People carry a lantern by this handle and hang it from nails and hooks, so it must take 20 N at its middle, outdoors. It swings in two eyes of 7 mm bore, 1.4 mm thick, centred 60.5 mm to either side of the axis, with their bores running front to back; above the eyes' centre line, a pull ring reaches 70 mm on the axis, a hand must fit over that, and the handle may rise 235 mm at most. A shade with an opening 137 mm long and 16 mm wide has to drop over the raised handle, and 100,000 are made a year.

A bent wire is the least material that does this, and it swings without separate pivots. I take 2.7 mm mild steel wire, cold drawn and then zinc plated.

Each end is a round hook of 4.3 mm radius through its eye, bent open and closed in place. It is 11.3 mm from front to back, so it passes the 16 mm opening.

The handle rises 177 mm above the eyes, which leaves about 100 mm over the ring for a hand. A small peak in the middle keeps a nail centred, so the lantern hangs level.

If the hooks give no sideways support, the middle bends with 10 N × 60.5 mm. Over a section modulus of 1.93 mm³ that is 313 MPa, and about 410 MPa inside the tight bend of the peak. Cold-drawn wire yields at 500 MPa or more.

CAD program (FreeCAD, mm):

```python
"""Bail, from the middle of its hooks, which lies 4.3 mm above the eyes' centre line; z is up."""

import math

import FreeCAD as App
import Part
from FreeCAD import Vector


def both_sides(rows):
    """Rows that run toward x = 0, followed by their mirror image."""
    return rows + [(-x, *rest) for x, *rest in rows[::-1] if x]


EYE_X = 60.5
BAIL_WIRE, HOOK, HOOK_BEND = 2.7, 4.3, 4.2
BAIL = both_sides([(EYE_X, -2.3, HOOK, 0), (EYE_X, HOOK, HOOK, HOOK_BEND), (EYE_X, HOOK, -HOOK, HOOK_BEND),
                   (EYE_X, -HOOK, -HOOK, HOOK_BEND), (61.5, -HOOK, 21, 30), (59, 0, 37, 30), (59.7, 0, 82, 200),
                   (65, 0, 159.5, 49), (6.5, 0, 167, 6), (0, 0, 173, 4.5)])


def bent(rows):
    """Straights and arcs through the rows."""
    points, radii = [Vector(*row[:-1]) for row in rows], [row[-1] for row in rows[1:-1]]
    edges, start = [], points[0]
    for before, corner, after, radius in zip(points, points[1:], points[2:], radii):
        back, ahead = (before - corner).normalize(), (after - corner).normalize()
        half = back.getAngle(ahead) / 2
        setback = radius / math.tan(half)
        arc_start, arc_end = corner + back * setback, corner + ahead * setback
        arc_middle = corner + (back + ahead).normalize() * (radius / math.sin(half) - radius)
        edges.append(Part.LineSegment(start, arc_start).toShape())
        edges.append(Part.Arc(arc_start, arc_middle, arc_end).toShape())
        start = arc_end
    edges.append(Part.LineSegment(start, points[-1]).toShape())
    return Part.Wire(edges)


rows = BAIL
d = BAIL_WIRE

start, following = Vector(*rows[0][:3]), Vector(*rows[1][:3])

profile = Part.Wire(Part.Circle(start, following - start, d / 2).toShape())
result = bent(rows).makePipeShell([profile], True, False)
Part.show(result)
```
